This is the lower half of a folding quadcopter's body; heights are from the floor, x and y from the body's centre with x toward its left and y toward the tail, and the upper half meets it at 17.5 mm. Four arms, 4.7 mm deep with 3.7 mm bores, turn about (±19.4, −25.6) and (±19.1, 25.4) between a face here at 14.6 mm and the upper half's at 19.5 mm, under 1.7 x 6 mm screws; they swing from −29° to 85° (front) and 30° to −93° (rear), rearward of sideways, each needs a stop at both ends and a catch for its sprung bump 3.2 mm from the axis, and each brings 5 N upward 19 mm out. A battery 21 mm wide, 7.7 to 18 mm high, slides in from the tail to y = −9.5 with up to 30 N, a camera hangs on 1.8 mm pins at y = −33.2, 10.2 mm high, with a 1 mm thick O-ring on each, and tilts from level to 45° down between stops here. Two circuit boards are held by 1.4 x 4 mm screws: one has its underside at 18.9 mm and holes at (±12.2, −9.9) and (±12.2, 17), the other its underside at 10.7 mm and holes at (−11.1, −24.6) and (11.1, −14.6), with a switch that slides from (−9.1, −14.7) to y = −16.2 and a lamp at (−9.1, −19.4), both served through the belly. The electronics need air; 300,000 a year.

Arms, battery and camera all mount here, so one ABS moulding with 1 mm walls carries all the seats, and its tool is shared over 300,000 pieces.

Each arm turns on a 3.5 mm boss that rises to 19.5 mm. The screw pulls the upper half onto the boss, and the arm keeps 0.2 mm of free height. A block behind the boss stops the open arm, and a pad takes its side when folded. The dimples for the bump are 0.37 mm deep and lie 3° beyond the stops, so the spring holds the arm against them.

The battery runs on two rails and ends at a 1.15 mm bulkhead. Taken as a free wall, 30 N x 3.3 mm on 5.5 mm³ is 18 MPa, which ABS stands.

Open-topped saddles let the camera be laid in from above. The belly has 92 vents of 1.3 mm. The 72 under the battery alone would give the electronics little air: it rides only 0.2 mm above the floor, and the rails shut off the middle 24. So the other 20 lie ahead of the bulkhead, at 2.7 mm pitch from x = −4 to 7 and y = −22 to −14, and open into the 3.2 mm of room under the lower board.

CAD program (FreeCAD, mm):

```python
"""Bottom shell."""

import math
import FreeCAD as App
import Part
from FreeCAD import Vector

WALL = 1
STOUT = 1.15  # wall of the pieces that take knocks: camera and battery case
DRAFT = 1
PLAY = 0.1
BELLY, CHINE, NOSE_DECK = 6.5, 9.5, 14.3
FORK_LOW, SEAM, FORK_HIGH = 14.6, 17.5, 19.5  # the arms swing between FORK_LOW and FORK_HIGH
FLOOR = BELLY + WALL
BODY_PLAN = [(10.2, -37.3), (14.8, -30.5), (15.4, -8.4), (13, -4.5), (13.7, 9.5), (15.1, 14.5), (13.2, 33.8), (10, 36.9)]
BODY_BOWS = [0.7, 0.3, 0.15, 0, -0.25, 0.15, 0.4, 0.8, 0.6]
BELLY_PLAN = [(8.6, -35.5), (12.5, -29.6), (12.9, -9.1), (10.6, -5.9), (11.2, 8.8), (12.9, 13.8), (11.4, 32.4), (9.4, 34.7)]
BELLY_BOWS = [0.6, 0.25, 0.1, 0, -0.2, 0.15, 0.3, 0.5, 0.5]
BELLY_R = 1.2
CHINE_IN = 0.15
VENT_D, VENT_PITCH, VENT_Y = 1.3, 2.7, -4
VENT_ROWS = {0.5: [0, 1, 2, 3, 4, 5, 8, 9, 10, 11, 12, 13], 2.5: [0, 1, 2, 5, 6, 7, 8, 11, 12, 13], 3.5: range(14)}  # by column
NOSE_VENTS, NOSE_VENTS_AT = (5, 4), (1.35, -18.05)  # columns and rows ahead of the bulkhead, clear of the battery, and their middle
SLIDER_X, SLIDER_Y, SLIDER_TRAVEL, LAMP_Y, LAMP_D = -9.1, -14.7, 1.5, -19.4, 1.5
FRONT = dict(pivot=(19.4, -25.6), open=-29, fold=114, wall=3.4, lug=[(12, -30), (19.8, -31.4), (22.5, -30), (24.2, -25.6), (23.1, -22.4), (12, -15.8)])
REAR = dict(pivot=(19.1, 25.4), open=30, fold=-123, wall=-1.6, lug=[(12, 14.5), (23, 20.7), (24.3, 24.7), (22.3, 28.6), (19.8, 29.8), (12, 28.3)])
LUG_BOTTOM = 12.4
LUG_BEVEL = 0.9
LUG_ROOF = 6
PIVOT_D, PIVOT_SEAT = 3.5, 20.5  # boss, and the face under the screw's head
HEEL_R, HEEL_ANGLES, STOP_FROM, STOP_TOP = 4.1, (190, 235), 2.9, 16.9  # the heel behind the eye, and the block that it meets when the arm is open
DETENT_R = 3.2
DETENT_D = 1.7
DETENT_RAMP = 35
DETENT_CONE, DIMPLE_DEPTH = 0.4, 0.37  # the dimple is shallower than the bump, so that the finger stays sprung in it
DETENT_PAST = 3  # both dimples lie beyond their stops, so that the finger holds the arm against them
FINGER_W = 2.7
ROOF_T = 1.3
LEAD_Z = 17.6
LEAD_RADII = (2.15, 2.78)
ARM_L, ARM_W, ARM_ROOT = 19, 6.1, 4.5
ARM_TOP = FORK_HIGH - PLAY
ARM_ROOF = ARM_TOP - ROOF_T
TILT_Y = -33.2
TILT_Z = 10.2
CAM_TOP = 3
CAM_BACK = -3.05
PIN_D, PIN_END = 1.8, 10.9
EAR_X, EAR_R, EAR_EDGE = (10.05, 12), 2.5, 0.45
WINDOW_Y, CHIN_R = (-35.4, -29), 2.5
HORN_X = (3.3, 5.3)
PACK_W = 21
PACK_FRONT = -9.5
PACK_BOTTOM, PACK_TOP, PACK_PLAY = 7.7, 18, 0.25
KEY_X, KEY_TOP, KEY_Y = 9.3, 9.1, (31.9, 33.6)  # a groove along its lower left edge, and the key in the bay's mouth
GRIP = (7, 1.4, 1)
GRIP_Y = 35.25
BAY_TOP = PACK_TOP + PACK_PLAY
CONTACT_Z = 14.7
FLIGHT_Z, VIDEO_Z = 18.9, 10.7  # undersides
FLIGHT_SCREWS = [(side * 12.2, y) for y in (-9.9, 17) for side in (1, -1)]
VIDEO_SCREWS, VIDEO_POSTS = [(-11.1, -24.6), (11.1, -14.6)], [(11.7, -24.6), (-5.5, -12.2)]
LEVER = 1.2
PIVOT_SCREW, BOARD_SCREW = (1.7, 6, 3.2, 1.4), (1.4, 4, 2.7, 1.15)  # thread, length, head, its height
BOSS_D, PILOT_FLOOR = 3.1, 0.7  # the floor is what the belly keeps under a screw's hole
SLOPE = math.tan(math.radians(DRAFT))


def polar(r, angle):
    return r * math.cos(math.radians(angle)), r * math.sin(math.radians(angle))


def turn_z(angle):
    return App.Rotation(Vector(0, 0, 1), angle)


def ring(points, bows, z, inset=0):
    """A closed outline at height z, counter-clockwise; the edge that arrives at each point bows out by its number."""
    corners = [Vector(x, y, z) for x, y in points]
    chords = [b - a for a, b in zip(corners[-1:] + corners, corners)]
    normals = [Vector(c.y, -c.x, 0).normalize() for c in chords]
    turns = [math.degrees(2 * math.atan(2 * bow / c.Length)) for bow, c in zip(bows, chords)]
    moved = []
    for k, corner in enumerate(corners):
        after = (k + 1) % len(corners)
        a, b = turn_z(turns[k]).multVec(normals[k]), turn_z(-turns[after]).multVec(normals[after])
        moved.append(corner - (a + b) * (inset / (1 + a.dot(b))))
    edges = []
    for k, bow in enumerate(bows):
        start, end = moved[k - 1], moved[k]
        if bow:
            chord = end - start
            middle = (start + end) * 0.5 + Vector(chord.y, -chord.x, 0) * (bow / chords[k].Length)
            edges.append(Part.Arc(start, middle, end).toShape())
        else:
            edges.append(Part.LineSegment(start, end).toShape())
    return Part.Wire(edges)


def both_sides(half):
    return [*half, *[(-x, y) for x, y in reversed(half)]]


def plan(half, bows, z, inset=0):
    """The symmetric outline of a half outline."""
    return ring(both_sides(half), [*bows, *bows[-2:0:-1]], z, inset)


def raised(outline, height):
    return Part.Face(outline).extrude(Vector(0, 0, height))


def block(x, y, z0, z1, draft=0):
    """A rib or pocket over the ranges x and y at z0, which narrows by its draft on the way to z1."""
    (x0, x1), (y0, y1), height = sorted(x), sorted(y), abs(z1 - z0)
    if not draft:
        return Part.makeBox(x1 - x0, y1 - y0, height, Vector(x0, y0, min(z0, z1)))
    corners = [(x0, y0), (x1, y0), (x1, y1), (x0, y1)]
    inset = height * math.tan(math.radians(draft))
    return Part.makeLoft([ring(corners, [0] * 4, z0), ring(corners, [0] * 4, z1, inset)], True, True)


def post(at, d, z0, z1, draft=DRAFT):
    """A boss or core pin, d across at z0, which narrows by its draft on the way to z1."""
    height, base = abs(z1 - z0), Vector(at[0], at[1], min(z0, z1))
    if not draft:
        return Part.makeCylinder(d / 2, height, base)
    r = d / 2 - height * math.tan(math.radians(draft))
    low, high = (d / 2, r) if z1 > z0 else (r, d / 2)
    return Part.makeCone(low, high, height, base)


def pair(shape):
    return [shape, shape.mirror(Vector(0, 0, 0), Vector(1, 0, 0))]


def pilot(at, screw, z, depth):
    """The hole that a thread-forming screw enters at z, with its lead-in."""
    d = round(0.8 * screw[0], 1)
    return [post(at, d, z, z - depth, 0.5), post(at, d + 0.4, z, z - 0.25, 45)]


def arm_frame(corner, turn=0):
    """The open arm's frame, or the frame of the arm turned from there."""
    x, y = corner["pivot"]
    return App.Placement(Vector(x, y, 0), turn_z(corner["open"] + turn)).toMatrix()


def chin(inset):
    """What is taken from under the nose; its slope is the camera's stop at full tilt."""
    reach = TILT_Y + TILT_Z + (inset - CAM_BACK) * math.sqrt(2)  # y + z along the slope
    knee = WINDOW_Y[1] + inset * 0.8
    sole = BELLY + inset - 0.03
    r, half = CHIN_R - inset, math.radians(22.5)
    tangent = r * math.tan(half)
    y = reach - sole + tangent  # where the rounding leaves the sole
    start = Vector(-20, y, sole)
    middle = Vector(-20, y - r * math.sin(half), sole + r - r * math.cos(half))
    end = Vector(-20, reach - sole - tangent / math.sqrt(2), sole + tangent / math.sqrt(2))
    points = [(knee, reach - knee), (TILT_Y + 1.8 + inset * 0.6, NOSE_DECK + inset), (-45, NOSE_DECK + inset), (-45, 4), (-15, 4), (-15, sole)]
    outline = Part.makePolygon([end, *[Vector(-20, *p) for p in points], start])
    profile = Part.Wire([Part.Arc(start, middle, end).toShape()] + outline.Edges)
    return Part.Face(profile).extrude(Vector(40, 0, 0))


def tub(inset=0):
    """The lower body; with an inset, the room in it."""
    if inset:
        body = Part.makeLoft([plan(BELLY_PLAN, BELLY_BOWS, BELLY + inset, inset / 2), plan(BODY_PLAN, BODY_BOWS, CHINE + inset / 3, CHINE_IN + inset),
                              plan(BODY_PLAN, BODY_BOWS, SEAM, CHINE_IN / 2 + inset)], True, True)
    else:
        body = Part.makeLoft([plan(BELLY_PLAN, BELLY_BOWS, BELLY), plan(BODY_PLAN, BODY_BOWS, CHINE, CHINE_IN), plan(BODY_PLAN, BODY_BOWS, FORK_LOW)], True, True)
        body = body.makeFillet(BELLY_R, [e for e in body.Edges if e.BoundBox.ZMax < BELLY + 0.1])
        body = body.fuse(raised(plan(BODY_PLAN, BODY_BOWS, FORK_LOW), SEAM - FORK_LOW)).removeSplitter()
    return body.cut(chin(inset))


def lug(corner, z_face, z_back):
    """The lower jaw of an arm's fork, with the wall that closes it on the side away from the fold."""
    straight = [0] * len(corner["lug"])
    closed = -math.copysign(1, corner["fold"])
    jaw = Part.makeLoft([ring(corner["lug"], straight, z, inset) for z, inset in ((z_back, LUG_BEVEL), (z_back + 1.2, 0), (z_face, 0))], True, True)
    # the lower jaw has a ridge along the arm
    rise = 15 * math.tan(math.radians(LUG_ROOF))
    points = [(0, z_back + 0.05), (15, z_back + rise), (15, SEAM), (-15, SEAM), (-15, z_back + rise), (0, z_back + 0.05)]
    ridge = Part.Face(Part.makePolygon([Vector(-15, *p) for p in points])).extrude(Vector(30, 0, 0))
    jaw = jaw.common(ridge.transformed(arm_frame(corner)))
    side = block((-12, corner["wall"]), (closed * (ARM_W / 2 + PLAY), closed * 12), FORK_LOW, FORK_HIGH)
    wall = raised(ring(corner["lug"], straight, z_face), SEAM - z_face).common(side.transformed(arm_frame(corner)))
    wall = wall.cut(post(corner["pivot"], 2 * (HEEL_R + 0.2), FORK_LOW, FORK_HIGH, 0))
    return jaw.fuse(wall).removeSplitter()


def fold_stops(corner):
    """In the corner between lower jaw and body: the block that the open arm's heel meets, and the pad that the folded arm lies against."""
    way = math.copysign(1, corner["fold"])
    heel, folded = arm_frame(corner, way * (HEEL_ANGLES[0] - 180)), arm_frame(corner, corner["fold"])
    stops = block((-12, -STOP_FROM), (0, way * 12), FORK_LOW, STOP_TOP).transformed(heel)
    stops = stops.fuse(block((ARM_ROOT + 0.3, 12), (0, way * 12), FORK_LOW, SEAM).transformed(folded)).removeSplitter()
    stops = stops.cut(block((ARM_ROOT - 0.2, ARM_L), (-way * ARM_W, way * ARM_W / 2), FORK_LOW, SEAM).transformed(folded))
    stops = stops.cut(block((0, ARM_L), (-way * ARM_W, way * (FINGER_W / 2 + 0.3)), FORK_LOW, SEAM).transformed(folded))
    return stops.common(raised(ring(corner["lug"], [0] * len(corner["lug"]), FORK_LOW), SEAM - FORK_LOW))


def detent_cone(at, tip):
    """The point of the detent's bump, with its tip at that height."""
    return post(at, DETENT_D, tip + DETENT_CONE, tip, 90 - DETENT_RAMP)


def lead_gap(corner):
    """Where the motor leads pass the body's side."""
    y = corner["pivot"][1] + math.copysign(sum(LEAD_RADII) / 2, corner["fold"])
    return block((12.5, 16.5), (y - 1.2, y + 1.2), STOP_TOP, LEAD_Z + 1.1)


def bay_mouth():
    """The battery's opening in the tail."""
    half = PACK_W / 2 + PACK_PLAY
    mouth = block((-half, half), (32, 45), BAY_TOP, FLOOR, DRAFT)
    return mouth.fuse(block((-GRIP[0] / 2 - 0.4, GRIP[0] / 2 + 0.4), (GRIP_Y - 0.3, 44), FLOOR, BELLY - 0.5)).removeSplitter()


def saddle(x, r, top, length):
    """A round seat about the camera's tilt axis, from x on, that widens towards the top."""
    start, end = Vector(x, TILT_Y - r, TILT_Z), Vector(x, TILT_Y + r, TILT_Z)
    seat = Part.Arc(start, Vector(x, TILT_Y, TILT_Z - r), end).toShape()
    sides = Part.makePolygon([end, Vector(x, TILT_Y + r + 0.15, top), Vector(x, TILT_Y - r - 0.15, top), start])
    return Part.Face(Part.Wire([seat] + sides.Edges)).extrude(Vector(length, 0, 0))


def camera_window():
    """The opening that the camera is laid in through, with the saddles for its pins."""
    top, r = NOSE_DECK + WALL + 0.6, PIN_D / 2 + PLAY
    window = saddle(-EAR_X[1], r, top, 2 * EAR_X[1])
    window = window.common(block((-PIN_END - 0.2, PIN_END + 0.2), (-40, -25), top, BELLY, DRAFT))
    lean = (top - TILT_Z) * SLOPE
    window = window.fuse(block((-EAR_X[0] - lean, EAR_X[0] + lean), (WINDOW_Y[0] - lean, WINDOW_Y[1] + lean), top, TILT_Z, DRAFT))
    window = window.fuse(block((-EAR_X[0] - 0.9, EAR_X[0] + 0.9), (TILT_Y - 2.1, TILT_Y + 2.1), top, NOSE_DECK - 0.5, 25))  # leads the O-rings in
    return window.removeSplitter()


def camera_ear():
    top = NOSE_DECK + WALL / 2
    ear = saddle(EAR_X[0], EAR_R, top, 3)
    ear = ear.common(block((0, EAR_X[1] + 0.1), (-40, -25), top, BELLY, DRAFT))
    outside = max(ear.Faces, key=lambda f: f.CenterOfMass.x)
    ear = ear.makeFillet(EAR_EDGE, sorted(outside.Edges, key=lambda e: e.CenterOfMass.z)[:-1])
    return ear.common(Part.makeLoft([plan(BODY_PLAN, BODY_BOWS, BELLY, 0.35), plan(BODY_PLAN, BODY_BOWS, top, 0.15)], True, True))


root, bulkhead_top = FLOOR - WALL / 2, CONTACT_Z - 1.5
guide = PACK_W / 2 + PACK_PLAY - (BAY_TOP - root) * SLOPE
shell = tub()
for corner in (FRONT, REAR):
    shell = shell.fuse(pair(lug(corner, FORK_LOW, LUG_BOTTOM)) + pair(fold_stops(corner))).removeSplitter()
shell = shell.cut(tub(WALL))
shell = shell.fuse(pair(camera_ear())).removeSplitter()
shell = shell.cut(camera_window())
shell = shell.cut(bay_mouth())

# ribs and bosses
ribs = pair(block((3.6, 4.5), (PACK_FRONT, 34), root, PACK_BOTTOM))  # the battery's rails
for y in (-2.7, 6, 29):
    ribs += pair(block((guide, 16), (y - 0.55, y + 0.55), root, FORK_LOW, DRAFT / 2))  # its side guides
ribs.append(block((-16, 16), (PACK_FRONT - 1.15, PACK_FRONT), root, bulkhead_top, DRAFT / 2))
for x, y in FLIGHT_SCREWS:
    ribs.append(block((x, math.copysign(16, x)), (y - 0.55, y + 0.55), root, FORK_LOW, DRAFT / 2))
    ribs.append(post((x, y), BOSS_D + 0.1, root, SEAM, DRAFT / 2))
for at in VIDEO_SCREWS:
    ribs.append(post(at, BOSS_D, root, VIDEO_Z))
for at in VIDEO_POSTS:
    ribs.append(post(at, 1.5, root, VIDEO_Z))
ribs.append(block((KEY_X + PACK_PLAY, 16), KEY_Y, root, KEY_TOP - PACK_PLAY))  # stops a pack that is upside down
ribs += pair(block((HORN_X[0] - 0.2, HORN_X[1] + 0.2), (WINDOW_Y[1] + 0.1, WINDOW_Y[1] + 1.1), CHINE, TILT_Z + CAM_TOP - STOUT))  # the camera's horns land here
ribs = ribs[0].multiFuse(ribs[1:]).removeSplitter()
shell = shell.fuse(ribs.common(tub(WALL / 2))).removeSplitter()

shell = shell.fuse([post(at, BOSS_D + 0.1 - (SEAM - root) * SLOPE, SEAM, FLIGHT_Z, DRAFT / 2) for at in FLIGHT_SCREWS]).removeSplitter()
for corner in (FRONT, REAR):
    # the arm's pivot
    boss = post(corner["pivot"], PIVOT_D + 0.1, FORK_LOW, ARM_ROOF - 0.1)
    boss = boss.fuse(post(corner["pivot"], PIVOT_D, FORK_LOW, FORK_HIGH, 0)).removeSplitter()
    boss = boss.makeChamfer(0.2, [e for e in boss.Edges if e.BoundBox.ZMin > FORK_HIGH - 0.01])
    shell = shell.fuse(pair(boss)).removeSplitter()
    cuts = [lead_gap(corner), *pilot(corner["pivot"], PIVOT_SCREW, FORK_HIGH, FORK_HIGH - PIVOT_SEAT + PIVOT_SCREW[1] + 0.5)]
    past = math.copysign(DETENT_PAST, corner["fold"])
    for turn in (-past, corner["fold"] + past):  # detent dimples, open and folded
        x, y = polar(DETENT_R, corner["open"] + turn)
        cuts.append(detent_cone((corner["pivot"][0] + x, corner["pivot"][1] + y), FORK_LOW - DIMPLE_DEPTH))
    shell = shell.cut([c for cut in cuts for c in pair(cut)])
seats = [(at, FLIGHT_Z) for at in FLIGHT_SCREWS] + [(at, VIDEO_Z) for at in VIDEO_SCREWS]
shell = shell.cut([c for at, z in seats for c in pilot(at, BOARD_SCREW, z, min(BOARD_SCREW[1], z - BELLY - PILOT_FLOOR))])

depth = WALL + 0.01
vents = [(s * column * VENT_PITCH, VENT_Y + row * VENT_PITCH) for s in (1, -1) for column, rows in VENT_ROWS.items() for row in rows]
for column in range(NOSE_VENTS[0]):
    for row in range(NOSE_VENTS[1]):
        vents.append((NOSE_VENTS_AT[0] + (column - (NOSE_VENTS[0] - 1) / 2) * VENT_PITCH, NOSE_VENTS_AT[1] + (row - (NOSE_VENTS[1] - 1) / 2) * VENT_PITCH))
openings = [Part.makeCylinder(VENT_D / 2, depth, Vector(x, y, BELLY)) for x, y in vents]
openings.append(Part.makeCylinder(LAMP_D / 2, depth, Vector(SLIDER_X, LAMP_Y, BELLY)))
slot_w, slot_l = LEVER + 0.8, LEVER + SLIDER_TRAVEL + 0.6
slot = Part.makeBox(slot_w, slot_l, depth, Vector(SLIDER_X - slot_w / 2, SLIDER_Y - SLIDER_TRAVEL / 2 - slot_l / 2, BELLY))
openings.append(slot.makeFillet(0.3, [e for e in slot.Edges if abs(e.CenterOfMass.z - BELLY - depth / 2) < 0.01]))
shell = shell.cut(openings)

result = shell
Part.show(result)
```
